The boom of a gantry ends in a ballast box set across it, like the head of a hammer. The corners between boom and box need bracing, at two levels on each side.

- The boom is 400 mm wide and 260 mm high, with upright webs.
- The box's front wall is square to the boom and closes its end. It runs about 490 mm beyond each web.
- The box weighs 383 kg, with its centre 215 mm behind the boom's end.
- When the gantry runs into its buffers, it slows along the track, square to the boom, at about 9 m/s².
- Neighbours are steel plate, and welding is allowed.
- Four for each gantry, 200 a year.

Hitting the buffers throws the ballast sideways with 383 x 9 = 3.4 kN. At 215 mm behind the joint, that tries to turn the box with about 740 N m in the horizontal plane. A flat gusset lying in that plane is stiff in just this direction.

It is laser cut from 12 mm S355, with legs of 440 mm along the web and 400 mm along the box. The long legs spread the load over a good length of weld and support most of the overhanging wall. The tips are 15 mm wide, so they can be welded.

The inner corner is cut off by 15 mm along each leg, so that the weld between web and wall can run through behind it. A square corner would run into that weld: a 6 mm fillet there would hold the gusset about 3 mm off both plates.

A triangular window with 15 mm corners leaves 60 mm strips along the legs and about 54 mm along the slope. If one gusset took the whole moment, its sloping strip would carry about 2.6 kN, or 4 MPa.

The model, in CadQuery:

```python
"""Tail stay."""

import cadquery as cq

RIB_T = 12
STAY_X = 440
STAY_Y = 400
STAY_CUT = 15  # the inner corner clears the weld between web and wall

shape = (
    cq.Workplane("XY")
    .polyline([(STAY_CUT, 0), (STAY_X, 0), (STAY_X, 15), (15, STAY_Y), (0, STAY_Y), (0, STAY_CUT)])
    .close()
    .extrude(RIB_T)
)

window = (
    cq.Workplane("XY")
    .polyline([(60, 60), (STAY_X - 130, 60), (60, STAY_Y - 115)])
    .close()
    .extrude(RIB_T)
    .edges("|Z")
    .fillet(15)
)

result = shape.cut(window)
```
